A seal is wanted between the lid and rim of an electronics box that rides in a rain-swept, shaking robot. Lid and rim are both of 2 mm aluminium sheet, 360 × 370 mm outside with 20 mm corner radii, and the box's opening is 316 × 326 mm. Eight M4 screws hold the lid, each through a steel spacer ring 8 mm across and 2 mm high, which sets the gap. Measured from the middle, the screws are at 172 mm across and 90 mm along, and at 90 mm across and 177 mm along, on every side. The lid comes off for service and must seal again afterwards. Twenty a year.

The rings fix the gap at 2 mm, so the seal's free thickness decides how hard it presses. I choose 3 mm closed-cell foam. At the screws it is squeezed by a third, which takes up small waves in the sheet, and the rings stop anyone from crushing it further. Between screws, up to 180 mm apart, the foam bows the 2 mm lid up and keeps less of its squeeze. So it must be a soft grade, which 35 kPa at most squeezes by a quarter. On the first box, measure the gap midway between the screws: if it is over 2.5 mm, the lid needs more screws, and the foam more holes to match.

It is cut by laser as one frame, because joints in the corners would be the first place to leak. The frame is 22 mm wide and covers the whole rim. The eight holes are 8 mm, so the foam fits round the spacer rings and never lies under them.

Between each hole and the box's opening there are 10 mm of unbroken foam. Water that creeps in along a screw still has that to pass. The foam is glued to the lid, so it comes away with it and goes back in the same place.

The part in CadQuery (millimetres):

```python
"""Box gasket. The middle that the screws are measured from lies at x = 0, y = 90; across is x, along is y. The face at z = 0 meets the rim."""

import cadquery as cq

SKIN = 2
BOX_X = 160
BOX_Y = (-75, 255)
BOX_LIP = 20
BOX_MID, BOX_L = sum(BOX_Y) / 2, BOX_Y[1] - BOX_Y[0]
FOAM_T = 3
LIMITERS = {4: 8, 5: 10}
SIDES = (1, -1)


def oblong(w, h, r, at=(0, 0)):
    return (
        cq.Workplane("XY", origin=(at[0], at[1], 0))
        .rect(w, h)
        .extrude(FOAM_T)
        .edges("|Z")
        .fillet(r)
    )


def lid_screws():
    return [(s * (BOX_X + BOX_LIP / 2 + 2), BOX_MID + b * 90) for s in SIDES for b in SIDES] + [(s * 90, BOX_MID + b * (BOX_L / 2 + BOX_LIP / 2 + 2)) for s in SIDES for b in SIDES]


lid = oblong(2 * (BOX_X + BOX_LIP), BOX_L + 2 * BOX_LIP, 20, (0, BOX_MID))
opening = oblong(2 * (BOX_X - SKIN), BOX_L - 2 * SKIN, 3, (0, BOX_MID))
screws = cq.Workplane("XY").pushPoints(lid_screws()).circle(LIMITERS[4] / 2).extrude(FOAM_T)

gasket = lid.cut(opening).cut(screws)

result = gasket
```
